In a vending kiosk a small lift raises a cup holder; this arm joins the two. Its datum is the middle of the lift's front face, which has four M3 screws on a 20 x 20 mm pattern. The cup's axis is 87 in front of it. The holder's top plate has its underside 193.5 above, and the holder's cheeks, 94 apart inside, reach back to 4 in front of the face. With the lift down, a proximity switch for steel looks at the arm's back from 3 away; its end, 10 wide and 18 high, centres 28 to one side and 22 below. The head of the lift's column passes 3 behind the face, so nothing may stick out backward. A customer may press on the cup with 100 N. 300 a year, indoors.

Pressing on the cup gives 100 N x 87 mm = 8.7 N m. A flat strip 94 x 2 would see 139 MPa, close to yield for soft sheet steel, and would sag. Folding its sides forward by 28 makes a channel in which the same moment gives about 10 MPa.

Those sides do a second job: 94 apart outside, they fit between the holder's cheeks and overlap them by 24, which is enough to weld. The back stays flat and clears the column.

The arm runs from 30 below the datum, where it covers all but 1 mm of the switch's end, up to the top plate at 193.5. Steel is needed for the switch anyway, so it is 2 mm DC01, laser cut with four 3.4 holes and folded twice.

CAD program (build123d, mm):

```python
"""Lift arm."""

from build123d import *

UP = (0, 0, 1)
AFT = (0, 1, 0)
BOTH = (-1, 1)
CLEAR = {3: 3.4, 4: 4.5, 5: 5.5, 6: 6.6, 8: 9, 10: 11}  # clearance holes, by screw
T = 1.5
HOLDER_Z = 720
LIFT_HOLES = 20
LIFT_Z = 525
ARM_W = 94
ARM_LOW = 495


def at(point, way=UP, turn=0):
    """The place at point whose z runs along way."""
    return Location(Plane(point, (0, 1, 0) if way[0] else (1, 0, 0), way)) * Rot(0, 0, turn)


def level(z):
    return Plane.XY.offset(z)


def grid(w, h, x=0, y=0):
    return [(x + s * w / 2, y + k * h / 2) for s in BOTH for k in BOTH]


def holes(d, points, way, depth):
    """Feature: holes of that depth in the face that looks along way."""
    with Locations(*[at(p, way) for p in points]):
        Hole(d / 2, depth)


def section(points, t=T, rolled=None):
    """Sheet of thickness t, to the left of a line through points; rolled gives a corner's outside radius by its number."""
    line = [Vector(p) for p in points]
    ways = [(b - a).normalized() for a, b in zip(line, line[1:])]
    lefts = [Vector(-w.Y, w.X) for w in (ways[0], *ways, ways[-1])]
    other = [p + (a + b) * (t / (1 + a.dot(b))) for p, a, b in zip(line, lefts, lefts[1:])]
    with BuildSketch() as sheet:
        with BuildLine():
            Polyline(*line, *other[::-1], close=True)
        make_face()
        for k in range(1, len(line) - 1):
            outside = (rolled or {}).get(k, 2 * t)
            outer, inner = (line[k], other[k]) if ways[k - 1].cross(ways[k]).Z > 0 else (other[k], line[k])
            fillet(sheet.vertices().sort_by_distance(inner)[0], outside - t)
            fillet(sheet.vertices().sort_by_distance(outer)[0], outside)
    return sheet.sketch


x = ARM_W / 2
with BuildPart() as arm:
    extrude(level(ARM_LOW - LIFT_Z) * section([(x, -28), (x, 0), (-x, 0), (-x, -28)], 2), HOLDER_Z - T - ARM_LOW, dir=UP)
    holes(CLEAR[3], [(x, 0, z) for x, z in grid(LIFT_HOLES, LIFT_HOLES)], AFT, 2)

result = arm.part
```
